A servo swings a thin rod, one ray of a robot's fin, and this part joins the two. Datum: the swing axis X, where the rod's line meets it.

The servo's horn has its face at x = 3, with two M3 threads, 2.5 mm deep, at y = ±7. A pin of 5.9 mm stands out of the horn along the axis. On the other side a bush's flange has its face at x = -3.6, and nothing may rub on it. The rod is 3 mm thick and hangs straight down, its upper end 12 mm below the axis. The fin's film starts 26 mm below the axis. Two fixed seats of 4.5 mm radius, centred 7 mm from the axis and 45° above level, must stop the swing.

A stalled servo gives 1 N m, which is 8.2 N at the rod's tip, 122 mm down. The rod must be replaceable. Under water; forty a year.

The hub has 6.6 mm between horn and flange, so it is a flat piece 6 mm thick with 0.6 mm of end play. It is milled from 6061 bar and anodised; the rod's socket and the cross thread are cut in a jig.

Two lobes of 4.5 mm radius surround the horn's screws and double as the faces that meet the stops. The screws share the stall torque: 1 N m/14 mm = 71 N each. Their 3 mm heads sink into 3.2 mm counterbores, clear of the flange. A 6 mm bore slips over the pin, which centres the hub before the screws are tightened.

The shank is 12 mm wide and ends 24 mm below the axis, above the film. Its socket, 3.05 mm wide and 12 mm deep, leaves about 1.5 mm of wall on each side. An M3 grub screw at mid-depth clamps the rod and lets it out again.

The model, in OpenSCAD:

```openscad
/* Ray hub. */

$fn = 96;

M3 = 3;
M3_CLEAR = 3.4;
M3_HEAD_SEAT = 6;
M3_HEAD_DEPTH = 3.2;
RAY_D = 3;
RAY_ROOT = 12;
HORN_PCD = 14;
HUB_T = 6;
HUB_LOBE_R = 4.5;
HUB_W = 12;
HUB_L = 24;
HUB_WAIST = 9;
HUB_CORNER = 2;
SOCKET_D = RAY_D + 0.05;
GRUB_AT = 18;
BUSH_BORE = 6;
LEAD_IN = 0.3;
eps = 0.01;

function arc(centre, r, from, to, steps = 24) =
    [for (i = [0 : steps])
        let (a = from + (to - from) * i / steps)
        centre + r * [cos(a), sin(a)]];

// Two lobes for the horn's screws over a shank for the ray.
module hub_outline() {
    wide = HORN_PCD / 2 + HUB_LOBE_R;
    slope = atan((wide - HUB_W / 2) / (HUB_WAIST - HUB_CORNER));
    run = HUB_LOBE_R * tan(slope / 2);
    side = concat(
        arc([wide - HUB_LOBE_R, 0], HUB_LOBE_R, 90, 0),
        arc([wide - HUB_LOBE_R, run - HUB_CORNER], HUB_LOBE_R, 0, -slope),
        arc([HUB_W / 2 + HUB_LOBE_R, -HUB_WAIST - run], HUB_LOBE_R, 180 - slope, 180),
        arc([HUB_W / 2 - HUB_CORNER, HUB_CORNER - HUB_L], HUB_CORNER, 0, -90)
    );
    polygon(concat(
        side,
        [for (i = [len(side) - 1 : -1 : 0]) [-side[i].x, side[i].y]]
    ));
}

// A bore up from z = 0, with a 45 degree lead-in at its mouth.
module countersunk_hole(r, depth) {
    rotate_extrude()
        polygon([
            [0, -eps],
            [r + LEAD_IN + eps, -eps],
            [r, LEAD_IN],
            [r, depth],
            [0, depth]
        ]);
}

module counterbored_hole(r, head_r, head_depth, depth) {
    translate([0, 0, -eps]) {
        cylinder(r = r, h = depth + eps);
        cylinder(r = head_r, h = head_depth + eps);
    }
}

difference() {
    rotate([90, 0, 90])
        linear_extrude(HUB_T, center = true)
            hub_outline();

    translate([-HUB_T / 2, 0, 0])
        rotate([0, 90, 0]) {
            countersunk_hole(BUSH_BORE / 2, HUB_T + eps);
            for (y = [-HORN_PCD / 2, HORN_PCD / 2])
                translate([0, y, 0])
                    counterbored_hole(M3_CLEAR / 2, M3_HEAD_SEAT / 2, M3_HEAD_DEPTH, HUB_T + eps);
        }

    translate([0, 0, -HUB_L])
        countersunk_hole(SOCKET_D / 2, HUB_L - RAY_ROOT);

    translate([0, 0, -GRUB_AT])
        rotate([90, 0, 0])
            cylinder(d = M3, h = HUB_W / 2 + eps);
}
```
